Design the wheel side of a toy robot's left track. It must look like running gear, yet nothing on it may turn, or the toy would roll away in play. Datum: the front wheel's centre on the body's flat side; positions are (rearward, up) in mm.

- A soft tread, 12.5 mm wide, fits round wheels of radius 19.5 mm at (0, 0) and (93.5, 0), and 13 mm at (76, 42). Its 1.7 mm flange lies against the body, reaches 8 mm inward from the wheels' outline and has to be held down.
- 2.6 x 8 mm screws come from inside the body at the three wheel centres. The seats there lie 0.9, 0.9 and 3.5 mm below the body's side; the wall under the screw head is 1.7 to 1.8 mm.
- A 7 mm well in the body at (64.5, 25.5) stays open.
- A child may pull outward on the top wheel with 70 N.
- Quantity: 30,000 a year.

Since nothing may turn, wheels and panel are one ABS injection moulding with a straight pull. The road wheels are dished, with four spokes and a domed hub, and stand 12.5 mm out, level with the tread. A smaller idler and a round-ended tank, both hollow behind, fill the space between them.

The plate is 1.6 mm thick. Its back is 1.5 mm from the body, so it presses the tread's 1.7 mm flange by 0.2 mm, and it ends 5.5 mm inside the wheels' outline.

Behind each of the three wheel centres a 5.5 mm boss reaches its seat, with a 2.05 mm pilot 7 mm deep. No screw shows from outside. If the top screw alone takes the 70 N, about 4 mm of full thread carries it at 70 / (π x 2.6 x 4.1) = 2 MPa in shear.

A collar, bored 7.6 mm at its outer end, surrounds the body's well and keeps it open.

The part in CadQuery (millimetres):

```python
"""Left track panel. X is rearward, Y up and Z outward from the body's flat side at z = 0.
The front wheel's centre, the brief's datum, lies at (-6, 23) here."""

import math
import cadquery as cq

WALL = 1.8
THIN_WALL = 1.6
DRAFT = 1
RIB_DRAFT = 0.5
SIDE = 39.5
TREAD_W, TREAD_T = 12.5, 2.3
CLEAT_H = 1.2
WHEEL_R, FRONT_AXLE, WHEELBASE = 19.5, -6, 93.5
AXLE_Z = WHEEL_R + TREAD_T + CLEAT_H
AXLES = [(FRONT_AXLE, AXLE_Z), (FRONT_AXLE + WHEELBASE, AXLE_Z)]
TOP_WHEEL_AT, TOP_WHEEL_R, TOP_WHEEL_H = (70, 65), 13, 10
IDLER_AT, IDLER_R, IDLER_H = (30, 49), 10.5, 9
TRACK = [(AXLES[0], WHEEL_R), (AXLES[1], WHEEL_R), (TOP_WHEEL_AT, TOP_WHEEL_R)]
SPOKES, SPOKE_W, HUB_R, DOME_R = 4, 4.5, 7.5, 4.3
TANK_AT, TANK_L, TANK_R, TANK_H, TANK_BAND = (40.5, 21.5), 20, 10.2, 6.5, 0.4
COLLAR_AT, COLLAR_R, COLLAR_H = (58.5, 48.5), 5.3, 7.5
PANEL_BACK, PANEL_INSET = 1.5, 5.5
CHEEK_SIDE = 34.2
CUP_TOP = 38.6
PILOT_D = 2.05
PILOT_L = 7
BOSS_D = 5.5
WELL_D = 7


def polar(radius, angle, centre=(0, 0)):
    a = math.radians(angle)
    return centre[0] + radius * math.cos(a), centre[1] + radius * math.sin(a)


def slope(angle):
    return math.tan(math.radians(angle))


def disc(radius, at, z):
    return cq.Workplane(origin=(*at, z)).circle(radius)


def belt(wheels, z, grow=0):
    """The outline round (centre, radius) circles that are listed anticlockwise."""
    pairs = list(zip(wheels, wheels[1:] + wheels[:1]))
    normals = []
    for (a, ra), (b, rb) in pairs:
        dx, dy = b[0] - a[0], b[1] - a[1]
        normals.append(math.degrees(math.atan2(dy, dx) - math.acos((ra - rb) / math.hypot(dx, dy))))
    first, first_r = wheels[0]
    outline = cq.Workplane(origin=(0, 0, z)).moveTo(*polar(first_r + grow, normals[0], first))
    for (_, (b, rb)), now, after in zip(pairs, normals, normals[1:] + normals[:1]):
        r, turn = rb + grow, (after - now) % 360
        outline = outline.lineTo(*polar(r, now, b)).threePointArc(polar(r, now + turn / 2, b), polar(r, now + turn, b))
    return outline.close()


def turned(points):
    """A solid of revolution about Z from (radius, height) points."""
    return cq.Workplane("XZ").polyline(points).close().revolve(360, (0, 0), (0, 1))


def road_wheel():
    """A dished wheel with four spokes and a domed hub, whose boss takes a track screw."""
    step, floor, pocket, foot = 8.8, 6.2, 3.7, CUP_TOP - SIDE
    rim_r, step_r, back_r = WHEEL_R - 1.4, WHEEL_R - 2.6, WHEEL_R - THIN_WALL

    def spoke(width, inner, outer, low, drop):
        def top(x):
            return floor + 0.4 - drop + slope(25) * (x - HUB_R)

        below = (
            cq.Workplane("XZ")
            .polyline([(0, 0), (2 * WHEEL_R, 0), (2 * WHEEL_R, top(2 * WHEEL_R)), (0, top(0))])
            .close()
            .extrude(SPOKE_W, both=True)
        )
        return (
            cq.Workplane(origin=((inner + outer) / 2, 0, low))
            .rect(outer - inner, width)
            .extrude(TREAD_W - low, taper=DRAFT)
            .intersect(below)
        )

    wheel = turned([
        (WHEEL_R, PANEL_BACK), (WHEEL_R - 0.15, TREAD_W), (rim_r, TREAD_W), (rim_r - 0.1, step), (step_r, step), (step_r - 0.1, floor),
        (HUB_R, floor), (HUB_R - 0.2, pocket), (0, pocket), (0, foot), (BOSS_D / 2, foot), (BOSS_D / 2 + 0.1, pocket - THIN_WALL),
        (HUB_R + 1.4, pocket - THIN_WALL), (HUB_R + 1.6, floor - THIN_WALL), (back_r - 0.1, floor - THIN_WALL), (back_r, PANEL_BACK),
    ]).faces(">Z").edges().fillet(0.4)
    wheel = wheel.union(cq.Workplane(origin=(0, 0, pocket)).sphere(DOME_R, angle1=0))

    rib = spoke(SPOKE_W, HUB_R - 1.5, rim_r + 0.4, pocket - 0.5, 0).cut(
        turned([(HUB_R + 1, 0), (WHEEL_R, 0), (WHEEL_R, floor - 0.5), (HUB_R + 1, floor - 0.5)])
    )
    hollow = spoke(SPOKE_W - 2.8, HUB_R + 3, step_r, floor - THIN_WALL, 1.8)
    for k in range(SPOKES):
        angle = 45 + k * 360 / SPOKES
        wheel = wheel.union(rib.rotate((0, 0, 0), (0, 0, 1), angle))
        wheel = wheel.cut(hollow.rotate((0, 0, 0), (0, 0, 1), angle))
    return wheel.cut(disc(PILOT_D / 2, (0, 0), foot).extrude(PILOT_L))


def small_wheel(radius, height, floor, stepped):
    """A coned dish with a ringed hub."""
    rim_r, back_r = radius - 1.2, radius - THIN_WALL
    dish = [(rim_r - 0.1, height - 2), (rim_r - 1.6, height - 2), (rim_r - 3.8, floor)] if stepped else [(rim_r - 2.2, floor)]
    hub = [(5.2, floor), (5, floor + 1.2), (3.2, floor + 1.2), (3, floor + 0.2), (2, floor + 0.2), (1.7, floor + 1.2), (0, floor + 1.2)]
    under = [(0, floor - 1.4), (dish[-1][0] + 0.8, floor - 1.4), (back_r - 0.1, floor), (back_r, PANEL_BACK)]
    wheel = turned([(radius, PANEL_BACK), (radius - 0.15, height), (rim_r, height), *dish, *hub, *under])
    return wheel.faces(">Z").edges().fillet(0.4)


def tank(inset, base):
    """The round-ended bulge between the road wheels, from the height base up."""
    r, half = TANK_R - inset, TANK_L / 2
    above = cq.Workplane(origin=(*TANK_AT, base)).box(3 * TANK_L, 3 * TANK_L, TREAD_W, centered=(True, True, False))
    return (
        cq.Workplane(origin=(*TANK_AT, PANEL_BACK + THIN_WALL + TANK_H - TANK_R))
        .moveTo(-half - r, 0)
        .lineTo(half + r, 0)
        .threePointArc(polar(r, 45, (half, 0)), (half, r))
        .lineTo(-half, r)
        .threePointArc(polar(r, 135, (-half, 0)), (-half - r, 0))
        .close()
        .revolve(360, (0, 0), (1, 0))
        .intersect(above)
    )


def tank_band():
    """The tank's barrel stands a little proud of its round ends."""
    root = PANEL_BACK + 1
    barrel = cq.Workplane(origin=(*TANK_AT, root)).rect(TANK_L, 4 * TANK_R).extrude(TREAD_W - root, taper=5)
    return tank(-TANK_BAND, PANEL_BACK).intersect(barrel)


def make_left_track_panel():
    wheels = [*((at, WHEEL_R, road_wheel()) for at in AXLES), (TOP_WHEEL_AT, TOP_WHEEL_R, small_wheel(TOP_WHEEL_R, TOP_WHEEL_H, 4, True)),
              (IDLER_AT, IDLER_R, small_wheel(IDLER_R, IDLER_H, 5.3, False))]
    panel = belt(TRACK, PANEL_BACK, -PANEL_INSET).extrude(THIN_WALL, taper=DRAFT)
    for at, radius, wheel in wheels:
        panel = panel.cut(disc(radius - 1, at, 0).extrude(TREAD_W, both=True))
        panel = panel.union(wheel.translate((*at, 0)))
    panel = panel.union(tank(0, PANEL_BACK + 1)).union(tank_band())
    panel = panel.cut(tank(THIN_WALL, PANEL_BACK))
    # The top wheel's boss stands on its seat, 3.5 below the body's side, and takes the third screw
    root, seat = PANEL_BACK + THIN_WALL, CHEEK_SIDE + WALL - SIDE
    panel = panel.union(disc(BOSS_D / 2, TOP_WHEEL_AT, root).extrude(seat - root, taper=RIB_DRAFT))
    panel = panel.cut(disc(PILOT_D / 2, TOP_WHEEL_AT, seat).extrude(PILOT_L))
    # Collar round the body's well, which it keeps open
    for end in (COLLAR_H, 0):
        panel = panel.union(disc(COLLAR_R, COLLAR_AT, PANEL_BACK).extrude(end - PANEL_BACK, taper=DRAFT))
    return panel.cut(disc(WELL_D / 2 + 0.3, COLLAR_AT, COLLAR_H).extrude(-COLLAR_H, taper=DRAFT))


result = make_left_track_panel()
```
